Propellers of up to 15 kg are balanced on the overhanging end of an arbor, and this part carries them there, at up to 67 N m. The arbor ends in a 70 mm shoulder, the datum, with a 50 mm spigot 60 mm long in front of it, a 14 x 9 x 45 mm key at the spigot's mid-length standing 3.5 mm proud, and an M16 thread in its end for a screw 55 mm long. The propeller's hub seats at 151 mm, with a 47 mm bore to centre it and six M8 threads on a 101.6 mm circle, for screws 25 mm long that are put in from the arbor's side; its blades turn about 96 mm further out, and 30 adapters are needed a year.

Each propeller must come to sit on the arbor's own axis, so both spigot seats belong to one piece, turned from 42CrMo4 and ground.

The M16 screw bears on a seat 90 mm from the arbor's shoulder and draws the adapter against it. For that the 50 mm bore is 62 mm deep, 2 mm more than the spigot. It ends in a groove of 60 mm, 6 mm wide: the bore is blind, and the tool that slots the keyway needs somewhere to run out. The key's flank sees 67,000 / 25 / (31 x 3) = 29 MPa.

Behind the 124 mm flange the body narrows from 96 to 56 mm. This makes room for the propeller's screws, which are 33 mm long with their heads. At the waist 15 kg causes 147 x 161 / 16,400 = 1.4 MPa, so it costs no strength that matters. The flange is 14 mm thick, and its front spigot of 46.98 mm stands out 8 mm.

CAD program (OpenSCAD, mm):

```openscad
// Hub adapter.

$fn = 180;

CLEAR_16 = 17.5;  // clearance hole, ISO 273
ADAPTER_X = 2033;
ADAPTER_D = 96;
ADAPTER_END = 2184;
SPIGOT_D = 50;
SPIGOT_L = 60;
KEY_14 = [14, 9, 45];
KEYWAY_14_DEEP = 3.8;
SLOTTING_RELIEF = [60, 6];
DRAW_BORE = 26;
FLANGE_HOLE = 8.4;  // close fit for M8
PROP_FLANGE = 124;
PROP_FLANGE_T = 14;
PROP_PCD = 101.6;
PROP_SPIGOT = 47;
DRAW_SEAT = 90;

face = ADAPTER_END - ADAPTER_X;
floor_z = SPIGOT_L + 2;
relief = SLOTTING_RELIEF[0];
wide = SLOTTING_RELIEF[1];
back = face - PROP_FLANGE_T;
spigot = PROP_SPIGOT - 0.02;
eps = 0.01;

// Revolves a closed profile of [diameter, z] about z.
module turned(profile) {
    rotate_extrude()
        polygon([for (p = profile) [p[0] / 2, p[1]]]);
}

module body() {
    turned([
        // mouth of the bore and outside of the hub
        [SPIGOT_D, 1], [SPIGOT_D + 2, 0],
        [ADAPTER_D - 3, 0], [ADAPTER_D, 1.5],
        [ADAPTER_D, 72], [56, 86],
        // flange
        [56, back - 2], [60, back],
        [PROP_FLANGE - 1, back], [PROP_FLANGE, back + 0.5],
        [PROP_FLANGE, face - 0.5], [PROP_FLANGE - 1, face],
        // spigot
        [spigot, face], [spigot, face + 7], [spigot - 2, face + 8],
        // draw bolt bore, slotting relief and main bore
        [DRAW_BORE, face + 8], [DRAW_BORE, DRAW_SEAT],
        [CLEAR_16, DRAW_SEAT], [CLEAR_16, floor_z],
        [relief, floor_z], [relief, floor_z - wide],
        [SPIGOT_D, floor_z - wide]
    ]);
}

module keyway() {
    translate([0, -KEY_14[0] / 2, -eps])
        cube([SPIGOT_D / 2 + KEYWAY_14_DEEP, KEY_14[0], floor_z - wide + 2 * eps]);
}

module flange_holes() {
    for (k = [0:5])
        rotate([0, 0, 60 * k])
            translate([PROP_PCD / 2, 0, back - eps])
                cylinder(d = FLANGE_HOLE, h = PROP_FLANGE_T + 2 * eps);
}

difference() {
    body();
    keyway();
    flange_holes();
}
```
